Sheets on our hand shear are squared by pushing one edge along a guide at the table's far end. The same part should let the operator read how far the sheet's front edge lies from the cut, in 5 mm steps.

Measure from the cutting line toward the operator, and inward from the table's end. The table top runs to 640 mm. The guiding face must lie 25 mm in from the end. The table has three M6 threads, 13 mm deep, 9 mm in from its end, at 60, 325 and 590 mm. The lower blade and its shims fill the first 12.2 mm from the cut, and the shims are pulled out upward, so that strip must stay free.

Some sheets have folded edges 6 mm thick. Sheets slide over the guide as well as along it, and metal flakes collect everywhere. The yearly quantity is 300.

A flat strip, 25 mm wide and 627 mm long, does both jobs. It reaches from the table's front edge to 13 mm from the cut, which leaves 0.8 mm beside the shims, so the blade can be reset with the guide in place.

It is 10 mm thick, so a 6 mm fold still meets a full face and cannot ride over it.

The scale runs along the guiding edge, where the sheet is. Marks stand every 5 mm from 20 to 635 mm: 4 mm long, 6 mm at the tens and 8.5 mm at the fifties. Without figures, a distance can only be counted out from mark to mark, so figures 4 mm high stand beside the 8.5 mm marks, from 50 to 600. The screw holes lie 16 mm from that edge, and their 13.8 mm countersinks begin at 9.1 mm, so no mark is interrupted. The figures at 50 and 600 pass the nearest countersinks by 1.1 mm. The heads sit just under the surface, where sheet cannot catch on them.

The strip is laser cut from S235, and the same laser engraves the marks and figures, so scale and outline share one zero. The holes are then drilled and countersunk, and the part is zinc plated.

The table's corner under the strip's outer front corner is rounded to 6 mm. A square steel corner stands out over it by 2.5 mm, where the operator can run into it. The strip's corner is therefore cut to the same 6 mm radius, and the edges are deburred before the strip is plated.

The part in CadQuery (millimetres):

```python
"""Side guide. The ticks give the distance from the cut.

The cut is at y = 0, with the operator towards -y. The guiding face is at x = 0,
the table's end at x = 25 and the table's top at z = 0.
"""

import cadquery as cq

FRONT = -640
RULE_W, RULE_T, RULE_Y, RULE_SCREWS, RULE_SCREW_X = 25, 10, (FRONT, -13), (-60, -325, -590), 16
RULE_TICKS = [(-y, 4 if y % 10 else 6 if y % 50 else 8.5) for y in range(20, 636, 5)]
CORNER_R = 6  # as the table's corner below

# The figures are drawn in straight strokes: each stroke's middle, its size and the digits that have it
FIGURES, FIGURE_X, FIGURE_PITCH = range(50, 601, 50), 11.1, 3.2
FIGURE_STROKES = [
    ((0, 1.85), (2.2, 0.3), "02356"),
    ((0, 0), (2.2, 0.3), "23456"),
    ((0, -1.85), (2.2, 0.3), "02356"),
    ((-0.95, 0.925), (0.3, 2.15), "0456"),
    ((0.95, 0.925), (0.3, 2.15), "01234"),
    ((-0.95, -0.925), (0.3, 2.15), "026"),
    ((0.95, -0.925), (0.3, 2.15), "013456"),
]

guide = (
    cq.Workplane("XY", origin=(0, RULE_Y[0], 0))
    .box(RULE_W, RULE_Y[1] - RULE_Y[0], RULE_T, centered=False)
    .edges("|Z and >X and <Y")
    .fillet(CORNER_R)
    .faces(">Z")
    .workplane(origin=(0, 0, 0))
    .pushPoints([(RULE_SCREW_X, y) for y in RULE_SCREWS])
    .cskHole(6.6, 13.8, 90)
)

for tick_length in (4, 6, 8.5):
    guide = (
        guide.faces(">Z")
        .workplane(origin=(0, 0, 0))
        .pushPoints([(length / 2, y) for y, length in RULE_TICKS if length == tick_length])
        .rect(tick_length, 0.3)
        .cutBlind(-0.3)
    )

for at, size, digits in FIGURE_STROKES:
    guide = (
        guide.faces(">Z")
        .workplane(origin=(0, 0, 0))
        .pushPoints([(FIGURE_X + FIGURE_PITCH * i + at[0], at[1] - y) for y in FIGURES for i, digit in enumerate(str(y)) if digit in digits])
        .rect(*size)
        .cutBlind(-0.3)
    )

result = guide
```
